A brass terminal bar, 147 long, 8 wide and 14 high, has to be held across a distribution box with cables passing behind it. From the middle of the span, the box offers two bosses at ±112.5, with 2.8 mm pilot holes for 3.5 × 13 screws with 6.6 mm heads, and two forks at ±42 with a gap of 14.3; all four seats are level, and the bar's back must stand 16 mm ahead of them.

Wires cross the bar's 8 mm width through 15 holes at 9.5 pitch, 5.5 in diameter, but 7 at both ends. Terminal screws are driven from the front with up to 100 N and 2 N m. The holder must insulate, resist flame and stand the warmth of the bar. One goes in each of 60,000 boards a year.

PA6 V0 suits an insulator that touches warm metal and also has to flex. It is moulded as a channel 239 × 14 × 16, open at the back, with a 2 mm front floor. Its ends hold sunk wells, so the screws pass only 2 mm of plastic before they enter the bosses.

The bar snaps between twelve hooks, six a side. Each is 3 wide, because only 4 mm remains between neighbouring wire holes. A hook is 14 long and moves 0.6, a strain of about 1.5 × 1.85 × 0.6 / 14² = 0.8 percent. Windows in the floor let the mould's core form the barbs without slides.

Hooks alone would be twisted by a screwdriver, so a socket encloses each end of the bar. With 2 N m, each takes about 2000 / 144 = 14 N. The sockets stop 0.4 short of the end wire holes.

CAD program (build123d, mm):

```python
"""Earth holder.

x runs along the span from its middle. y runs toward the back: the bar's back lies on the floor at y = 0, and the box's four seats are at y = 16.
"""

from math import radians, tan
from build123d import *

WALL = 2
DRAFT = 1
RIB_DRAFT = 0.5
PLAY = 0.15
BARB = 0.6
CUT = Mode.SUBTRACT
SIDES, HALF_TURN = (1, -1), (Rot(0, 0, 0), Rot(0, 180, 0))
TAPPING_CLEAR = 4
BAR_W = 8
BAR_H = 14
BAR_END = 7
WAY_PITCH = 9.5
EARTH_WAYS = 15
NEUTRAL_X = 4.5 * WAY_PITCH
HOLDER_X = 112.5
HOLDER_W = 14
HOLDER_H = 16
HOOKS, HOOK_W, ARM = [s * (NEUTRAL_X + k * WAY_PITCH) for s in SIDES for k in (-1, 0, 1)], 3, 1.5  # between the wire holes
SOCKET_L = 3.5
BAR_PLAY = 0.4


def about(middle, size):
    return middle - size / 2, middle + size / 2


def both(half):
    return -half, half


def block(x, y, z, draft=DRAFT, mode=Mode.ADD):
    """Drafted block in the current part: it spans x and z at depth y[0] and narrows toward y[1]."""
    w, length, h = (abs(b - a) for a, b in (x, y, z))
    inset = length * tan(radians(draft))
    with Locations([(sum(x) / 2, sum(y) / 2, sum(z) / 2)]):
        return Wedge(w, length, h, inset, inset, w - inset, h - inset, rotation=(0, 0, 0 if y[1] > y[0] else 180), mode=mode)


def peg(x, y, z, d, mode=Mode.ADD, draft=0):
    """Cylinder along y; with draft it narrows toward the back."""
    length = y[1] - y[0]
    with Locations(Pos(x, sum(y) / 2, z) * Rot(-90, 0, 0)):
        if draft:
            return Cone(d / 2, d / 2 - length * tan(radians(draft)), length, mode=mode)
        return Cylinder(d / 2, length, mode=mode)


def prism(plane, points, span, mode=Mode.ADD):
    """Polygon drawn on a plane and extruded over a span of its normal."""
    with BuildSketch(plane.offset(span[0])) as outline:
        Polygon(*points, align=None)
    return extrude(outline.sketch, span[1] - span[0], dir=plane.z_dir, mode=mode)


def bar_length(count):
    return (count - 1) * WAY_PITCH + 2 * BAR_END


def snap_arm(length, width, barb=BARB, gap=2 * PLAY):
    """Tapered arm along y; its barb reaches toward +x, behind an edge at x = PLAY and y = length, and its root stands gap from that edge."""
    with BuildPart() as arm:
        root, reach, catch, tip = PLAY - gap, PLAY + barb, length + PLAY, length + 3
        prism(Plane.XY, [(root + PLAY - WALL, 0), (root, 0), (0, catch), (reach, catch), (reach, catch + 0.6), (-0.4, tip), (0.2 - ARM, tip)], about(0, width))
        block(both(2 * WALL), (0, tip), about(0, width), RIB_DRAFT, Mode.INTERSECT)
    return arm.part


def screw_well(mode=CUT):
    block(about(HOLDER_X, HOLDER_W - 2 * WALL), (0, HOLDER_H - WALL), about(0, HOLDER_W - 2 * WALL), RIB_DRAFT, mode)


count = EARTH_WAYS
middles = [0]

with BuildPart() as holder:
    block(both(HOLDER_X + HOLDER_W / 2), (0, HOLDER_H), about(0, HOLDER_W), RIB_DRAFT)
    block(both(HOLDER_X - HOLDER_W / 2), (HOLDER_H, WALL), about(0, HOLDER_W - 2 * WALL + 0.2), RIB_DRAFT, CUT)
    with Locations(*HALF_TURN):
        screw_well()
        peg(HOLDER_X, (0, HOLDER_H), 0, TAPPING_CLEAR + 0.5, CUT)
        with Locations([Plane((x, 0, BAR_W / 2 + PLAY), x_dir=(0, 0, -1), z_dir=(-1, 0, 0)) for x in HOOKS]):
            add(snap_arm(BAR_H, HOOK_W))
            block((-PLAY, ARM), (-WALL, 0), about(0, HOOK_W), 0, CUT)
        for middle in middles:
            end = middle + bar_length(count) / 2 + BAR_PLAY
            block((end - SOCKET_L, end + WALL), (0, -BAR_H), about(0, HOLDER_W), RIB_DRAFT)
            block((end - SOCKET_L - 1, end), (0, -BAR_H), about(0, BAR_W + 2 * PLAY), -RIB_DRAFT, CUT)

result = holder.part
```
